A reject bin on a seedling robot is raised along a fixed arm that leans at 59° to the ground. Design that arm. Distances run up the slope from its foot.

- Guide: a miniature ball rail, 9 mm wide and 400 mm long, on the upper face from 70 to 470 mm. Its M3 holes are 20 mm apart, the first at 80 mm.
- Drive: a toothed rack, 5 mm thick, on the rear face. It has clearance holes for M3 screws on the centreline at 130, 235, 345 and 450 mm.
- Foot: a 3 mm plate lies on the rear face up to about 90 mm and is the only support. It has 3.3 mm holes at 30 and 80 mm, 5 mm either side of the centreline.
- Load: bin, motor and contents weigh 15 N and travel from 104 to 436 mm. Their centre of gravity hangs about 100 mm under the arm's centreline and 70 mm in front of it. The drive pushes with up to 65 N along the slope.
- Wet plugs may drop on it. Five a year.

Rail and rack need two flat faces at right angles, and the only support is at the foot. A 20 × 20 × 1.5 mm tube in 6063-T6 offers both faces and resists the twist of a bin that hangs to one side. It is sawn to 472 mm, 2 mm past the rail's end, drilled in a jig and anodised.

A 1.5 mm wall is too thin to tap for M3, so rivet nuts go into it. Eight hold the rail: one under each end hole and six between. Four more in the rear face hold the rack. Their heads are sunk, so rail and rack lie flat.

Four blind rivets join the foot plate, in two pairs 50 mm apart.

With the bin at the top, 15 N × cos 59° × 356 mm is 2.8 N m at the upper rivets. The drive's 65 N moves a load that hangs 100 mm under the centreline, which adds 6.5 N m, and 70 mm in front of it, which bends the tube sideways with 4.6 N m. With the holes taken off, that is about 18 + 9 = 27 MPa, and 6063-T6 yields at about 170 MPa. Two groups of four spare 3.3 mm holes sit in the front face.

Neither rail, rack nor foot plate could be fixed to a bare tube, so the program drills 24 holes, each through one wall only:

- For the rivet nuts, 5 mm holes sunk to 6 mm, on the centreline: at 80, 140, 200, 260, 320, 380, 440 and 460 mm in the upper face, and at 130, 235, 345 and 450 mm in the rear face.
- For rivets and as spares, 3.3 mm holes 5 mm either side of the centreline: at 30 and 80 mm in the rear face, and at 247, 257, 457 and 467 mm in the front face.

CAD program (build123d, mm):

```python
"""Hoist lever: a square tube with the holes for its rail, rack and foot plate. x runs up the slope from the foot; +z is the upper face, -y the rear one."""

from collections import defaultdict, namedtuple
from build123d import *

X, Y, Z = Vector(1, 0, 0), Vector(0, 1, 0), Vector(0, 0, 1)
V = Vector
TUBE, WALL = 20, 1.5
HALF = TUBE / 2
PITCH = {3: 0.5, 4: 0.7, 5: 0.8, 6: 1, 8: 1.25, 10: 1.25}  # M10 is fine
BASE_Z = 114
BASE_UNDER = BASE_Z - HALF
WINDOW = 16
DECK_Z = 152
STAND = 25
STAND_L = DECK_Z - HALF - BASE_UNDER
LEVER_L = 472
LAP = 5  # rivets stand this far off the tube's middle line
RIVET_HOLE = 3.3
NUT_HOLE, NUT_SINK = 5, 6  # rivet nuts M3 with reduced heads
RAIL_NUTS, RACK_NUTS = (80, 140, 200, 260, 320, 380, 440, 460), (130, 235, 345, 450)  # from the foot, as are the next
FOOT_RIVETS, SPARE_HOLES = (30, 80), (247, 257, 457, 467)
Bore = namedtuple("Bore", "at way d depth thread blind sink")
PLACES, BODY_OF, HOLES = {}, {}, defaultdict(list)


def frame(origin, z=Z, x=None):
    z = V(z)
    if x is None:
        x = X if abs(z.X) < 1e-6 else Y
    return Location(Plane(origin, x_dir=x, z_dir=z))


HOLES["Deck stand"] = [Bore(V(STAND_L / 2, 0, 0) - way * STAND / 2, way, WINDOW, STAND, False, False, 0) for way in (Y, Z)]
HOLES["Hoist lever"] = [  # each through one wall only
    *[Bore(V(x, 0, HALF), -Z, NUT_HOLE, WALL, False, False, NUT_SINK) for x in RAIL_NUTS],
    *[Bore(V(x, -HALF, 0), Y, NUT_HOLE, WALL, False, False, NUT_SINK) for x in RACK_NUTS],
    *[Bore(V(x, -HALF, z), Y, RIVET_HOLE, WALL, False, False, 0) for x in FOOT_RIVETS for z in (-LAP, LAP)],
    *[Bore(V(x, HALF, z), -Y, RIVET_HOLE, WALL, False, False, 0) for x in SPARE_HOLES for z in (-LAP, LAP)],
]
CUT = Mode.SUBTRACT


def drilled(piece):
    """Cuts the holes that are listed for the piece."""
    tools = []
    for hole in HOLES[piece]:
        mouth = Plane(frame(hole.at, hole.way))
        tools.append(Solid.make_cylinder(hole.d / 2, hole.depth, mouth))
        if hole.blind:
            tools.append(Solid.make_cylinder((hole.d - PITCH[hole.d]) / 2, 3 * PITCH[hole.d], mouth.offset(hole.depth)))
        if hole.sink:
            tools.append(Solid.make_cone(hole.sink / 2, 1, hole.sink / 2 - 1, mouth))
    add(tools, mode=CUT)


piece = "Hoist lever"
length = LEVER_L
w = TUBE
h = TUBE

with BuildPart() as tube:
    with BuildSketch(Plane.YZ):
        Rectangle(w, h)
        Rectangle(w - 2 * WALL, h - 2 * WALL, mode=CUT)
    extrude(amount=length)
    drilled(piece)

result = tube.part
```
